- One half of the hollow stalk that holds a spray atomizer under a rotor. The other half meets it on the plane through both axes below.
- Datum: the axis of a fixed vertical tube; heights are below the arm tube's axis.
- Fixed tube: 19.05 mm outside, 13 bore, ends at 194. It has a groove 17 mm across from 180 to 184, and a 6 mm cross hole at 166, square to the split plane.
- The turning rotor ends at 144.6.
- Atomizer motor: 45 mm across, 48 high, axis 84 mm inboard, lower face at 372. Its side has M3 threads 10 and 36 mm above that face, square to the split plane.
- An 8 mm hose and the motor's leads come down the tube. The hose leaves for a nipple that ends 48 mm inboard, at 331.
- Carries a 0.3 kg head and 0.4 N·m of motor torque.
- Rotor wash and spray mix. 60,000 a year.

Hose and leads must be laid in before the stalk closes, so it is split lengthwise. The half is injection moulded in PA6-GF30 with a 2 mm wall and 3° of draft on its flanks, and pulls straight off the core.

It holds the tube by shape, not by friction. A 3.8 mm rib lies in the 4 mm groove and carries the weight. A 5.9 mm peg enters the cross hole and stops the stalk from turning. The top edge lies at 147, which leaves 2.4 mm to the turning rotor.

The lower end is half a cup round the motor. Two raised bosses give the M3 screws flat seats on the round wall. Four 7 mm bosses reach the split plane with 3.2 mm clearance holes, for the screws that close the halves. A half-round opening beside the cup lets the hose out above its nipple.

The model, in CadQuery:

```python
"""Stalk cover."""

import math
import cadquery as cq

Z = cq.Vector(0, 0, 1)
SPINDLE_D = 19.05
SPINDLE_BORE = 13
SPINDLE_Z = (36, 194)
SPINDLE_GROOVE = (180, 184, 17)
STALK = [(17, -192, 4), (-20, -190, 6), (-84, -278, 10), (-102, -318, 3), (-34, -321, 6), (17, -222, 10)]
STALK_HALF, STALK_WALL, STALK_TOP, STALK_STEP = 18, 2, -147, -165
STALK_SLOTS = [(-50, -231, 54, 70), (-93, -298, 66, 22)]  # in the inboard edge: x, z, slant and length
STALK_PEG = (166, 6)  # keeps the stalk from turning on its spindle
STALK_SCREWS = [(-17, -199), (10, -213), (-70, -276), (-28, -291)]
SPINNER_X = -84
SPINNER_Z = -372
SPINNER_D = 45
SPINNER_SCREW_Z, SPINNER_SEAT = (10, 36), 25.5

# the side of the parting plane that the cover is on
COVER_SIDE = cq.Workplane("XZ", origin=(-45, 0, -260)).rect(200, 300).extrude(50)


def inset(corners, by, least=0.3):
    """A convex, counterclockwise polygon of (x, y, radius) corners, moved inward; corners keep the least radius."""
    points = [cq.Vector(x, y) for x, y, _ in corners]
    moved = []
    for k, point in enumerate(points):
        a = (point - points[k - 1]).normalized()
        b = (points[(k + 1) % len(points)] - point).normalized()
        at = point + Z.cross(a + b) * (by / (1 + a.dot(b)))
        moved.append((at.x, at.y, max(corners[k][2] - by, least)))
    return moved


def outline(corners):
    """The face inside a polygon of (x, y[, radius]) corners."""
    points = [c[:2] for c in corners]
    sketch = cq.Sketch().polygon(points + points[:1])
    for x, y, *radius in corners:
        if radius and radius[0]:
            sketch = sketch.reset().vertices(cq.NearestToPointSelector((x, y, 0))).fillet(radius[0])
    return sketch.reset()


def boss(d, start, end, at, draft):
    """A cylinder along -y that is d across at start and narrows by the draft toward end."""
    length = abs(end - start)
    return cq.Solid.makeCone(
        d / 2,
        d / 2 - length * math.tan(math.radians(draft)),
        length,
        cq.Vector(at[0], -start, at[1]),
        cq.Vector(0, start - end, 0),
    )


def cored(d, mouth, end, at):
    """A moulded hole that is d across at its end and opens toward its mouth."""
    return boss(d, end, mouth, at, -0.6)


def turned(corners):
    """A revolve of (radius, height[, corner radius]) corners."""
    return cq.Workplane("XZ").placeSketch(outline(corners)).revolve(360, (0, 0, 0), (0, 1, 0))


def stalk_body(wall=0):
    height = STALK_HALF - wall
    base = inset(STALK, wall, 2)
    top = inset(base, height * math.tan(math.radians(3)))
    body = (
        cq.Workplane("XZ")
        .placeSketch(outline(base), outline(top).moved(cq.Location(cq.Vector(0, 0, height))))
        .loft(ruled=True)
        .faces("<Y").edges().fillet(wall / 2 if wall else 1.5)
    )

    r = SPINNER_D / 2 + STALK_WALL - wall
    spinner = turned([(0, 0), (r, 0), (r, 59, wall / 2), (0, 61)]).translate((SPINNER_X, 0, SPINNER_Z - wall))

    d, z = (SPINDLE_D, STALK_TOP + 1) if wall else (27, STALK_TOP)
    bottom = -SPINDLE_Z[1] - 2
    spindle = cq.Workplane("XY", origin=(0, 0, bottom)).circle(d / 2).extrude(z - bottom)

    collar = turned([
        (0, STALK_TOP - 1.2 * wall),
        (18 - wall, STALK_TOP - 1.2 * wall - 1, wall / 2),
        (17 - wall, STALK_STEP + 1.2 * wall + 2, wall / 2),
        (0, STALK_STEP + 1.2 * wall),
    ])
    return body.union(spinner).union(spindle).union(collar).intersect(COVER_SIDE)


screw_d = 3.2
screw_depth = STALK_HALF

half = stalk_body()
for z in SPINNER_SCREW_Z:
    half = half.union(boss(8, SPINNER_D / 2, SPINNER_SEAT, (SPINNER_X, SPINNER_Z + z), 5))

# The stalk's room, and the ways out of it: the spindle's, the hose's, the motor's and the slots.
half = half.cut(stalk_body(STALK_WALL))
half = half.cut(cq.Workplane("XY", origin=(SPINNER_X + 38, 0, -326)).circle(13 / 2).extrude(12))
for x, z, slant, length in STALK_SLOTS:
    slot = cq.Workplane("XZ").rect(length, 10).extrude(3.5, taper=10)
    half = half.cut(slot.rotate((0, 0, 0), (0, 1, 0), -slant).translate((x, 0, z)))
for z in SPINNER_SCREW_Z:
    half = half.cut(cored(3.2, SPINNER_SEAT, SPINNER_D / 2 - 1, (SPINNER_X, SPINNER_Z + z)))

for at in STALK_SCREWS:
    half = half.union(boss(7, STALK_HALF - 1, 0, at, 1))

# rib in the spindle's groove
a, b, groove = SPINDLE_GROOVE
rib = (
    cq.Workplane("XZ")
    .moveTo(groove / 2 + 1.6, -(a + b) / 2)
    .rect(3, b - a - 0.2)
    .revolve(360, (0, 0, 0), (0, 1, 0))
)
peg = boss(STALK_PEG[1] - 0.1, SPINDLE_D / 2 + 1, SPINDLE_BORE / 2 + 0.5, (0, -STALK_PEG[0]), 1)
half = half.union(rib).union(peg).intersect(COVER_SIDE)

for at in STALK_SCREWS:
    half = half.cut(cored(screw_d, 0, screw_depth, at))

result = half
```
